- Holds a thin cover panel upright inside a U-shaped slot. The panel has no other support.
- Datum: top of a base plate (z), rear face of the panel (y, to the rear), and the slot's middle (x).
- Panel: 1.5 mm steel, 37.5 mm wide, top edge at z 100 mm. Two M2.5 screws enter from the front at x ±5.7, z 9 mm. Its rear cannot be reached.
- Base plate: two M3 threads at x ±7, y 14 mm.
- A moving shaft 9 mm across passes on one side and then on the other, with its axis at x ±23 mm.
- Load: a stray finger push, taken as 20 N to the rear at the panel's top.
- Covered, dry, indoors.
- One in each of 150 instruments a year.

A panel held only at its foot needs a stiff corner. The bracket is an L of 3 mm DC01, 26 mm wide. A 20 N push at the panel's top tips the bracket over the rear end of its foot with 20 x 100 = 2,000 N mm. The weakest section is the foot at its two screw holes: 19.2 x 3²/6 = 29 mm³, so 69 MPa, well below the steel's yield point.

The width leaves 5.5 mm to the moving shaft on each side. The upright is 18 mm high, so it supports the panel 9 mm above its screws. The foot reaches 20 mm back, 6 mm beyond the base screws, which gives them a lever against the push.

The M2.5 threads are cut straight into the upright: 3 mm gives more than six turns, and no nut has to be held behind it. The base holes are 3.4 mm. The M2.5 holes' edges come within 2 mm of the bend, which would pull them oval, so they are drilled 2.05 mm and tapped after bending. Beyond that, one laser-cut blank with one bend, zinc-plated, is all it takes.

The model, in CadQuery:

```python
"""Tongue bracket, drawn about the slot's middle, at the instrument's y and z: the brief's datum lies at x 0, y 31, z 223."""

import cadquery as cq

CLEAR = {2.5: 2.9, 3: 3.4, 4: 4.5, 6: 6.6}  # clearance holes by thread size
HEAVY = 3
THIN = 1.5
FACE_Y = 28
TONGUE_SCREWS = [(x, 232) for x in (-5.7, 5.7)]
BASE_Z = (211, 223)
TONGUE_FOOT_SCREWS = [(x, 45) for x in (-7, 7)]

y = FACE_Y + 2 * THIN
z = BASE_Z[1]
inside = HEAVY  # the bend's inside radius
bend = inside + HEAVY

bracket = (
    cq.Workplane("YZ")
    .moveTo(y, z + 18)
    .lineTo(y, z + bend)
    .tangentArcPoint((y + bend, z), relative=False)
    .lineTo(y + 20, z)
    .lineTo(y + 20, z + HEAVY)
    .lineTo(y + bend, z + HEAVY)
    .tangentArcPoint((y + HEAVY, z + bend), relative=False)
    .lineTo(y + HEAVY, z + 18)
    .close()
    .extrude(13, both=True)
)

tongue_holes = (
    cq.Workplane("XZ", origin=(0, y, 0))
    .pushPoints(TONGUE_SCREWS)
    .circle(2.5 / 2)
    .extrude(-HEAVY)
)
foot_holes = (
    cq.Workplane("XY", origin=(0, 0, z))
    .pushPoints(TONGUE_FOOT_SCREWS)
    .circle(CLEAR[3] / 2)
    .extrude(HEAVY)
)

result = bracket.cut(tongue_holes).cut(foot_holes)
```
